- Keeps a small lead screw from moving outward through the wall of a dust bin when its nut is drawn back or jams at the home stop: 80 N at most, 30 rpm.
- Datum: screw axis, z 0 at the foot of the wall's outer face, negative inward.
- Wall: ABS, 2.5 thick; inner face near z -2.9 at the screw, leaning inward by 0.6° toward the top; hole 10.2 mm.
- Drive coupling: its shank comes through the wall, 10 in diameter to z -3.2 and 9.2 from there to its end at z -9.6.
- Lead screw: 8 mm shoulder at z -11; its 6 mm end goes on into the coupling and meets the bottom of the socket there at z -3.5. A screw draws the two together.
- A fixed tube of bore 13.6 surrounds the lead screw and ends at z -3.4. It needs centring at this end.
- Dust and hair nearby, no grease.
- 300,000 a year.

Acetal slides dry on the plastic wall, and the part is a simple moulded cup.

The cup's floor fills the 1.4 mm between the coupling's end and the screw's shoulder. Tightening the joint is meant to clamp it there, so that the collar turns with the screw and needs no fastener. That takes a gap at the screw's end: at z -3.5 the end meets the bottom of the coupling's socket at the same moment, with nothing to take up tolerances, and can leave the collar loose. The lead screw's designer is therefore asked to make the 6 mm end 0.3 shorter, ending at z -3.8, so that the joint closes on the collar first. The floor stays 1.4 thick, as a thicker one would open the same gap only by pushing the screw's shoulder inward from z -11. A 6.1 hole lets the screw's end through.

The cup's sides reach back round the shank to z -3.05, about 0.1 to 0.3 short of the leaning wall. Their rim, from 10.2 to 13.4 in diameter, is the thrust face. Spread over the whole rim, 80 N gives 80 / 59 = 1.4 MPa. But the wall leans by 0.14 across the rim, so the top of the rim touches first, and wear starts there. If only a tenth of the rim bore, it would carry 80 / 5.9 = 14 MPa, still well below the 40 MPa or so at which ABS yields. The small gap lets the screw turn freely until it is pushed outward.

The outside is 13.4 at the rim and tapers by 1°. In the tube's 13.6 bore that leaves 0.1 a side, so the collar also centres the tube.

CAD program (FreeCAD, mm):

```python
"""Thrust collar. z = 0 is the bin's right wall; clamped between coupling and lead screw, it runs against the wall from inside and centres the guide tube's end."""

import math

import FreeCAD as App
import Part
from FreeCAD import Vector


def prism(d, start, end, draft):
    """The disc, drawn at depth start and extruded to end; it narrows by the draft on the way, and widens if that is negative."""
    height = abs(end - start)
    base = Vector(0, 0, start)
    direction = Vector(0, 0, end - start)
    if draft:
        end_radius = d / 2 - height * math.tan(math.radians(draft))
        return Part.makeCone(d / 2, end_radius, height, base, direction)
    return Part.makeCylinder(d / 2, height, base, direction)


collar = prism(13.4, -3.05, -11, 1)
collar = collar.cut(prism(10.2, -3.05, -9.6, 1))
collar = collar.cut(prism(6.1, -9.6, -11, 0))

result = collar.removeSplitter()
Part.show(result)
```
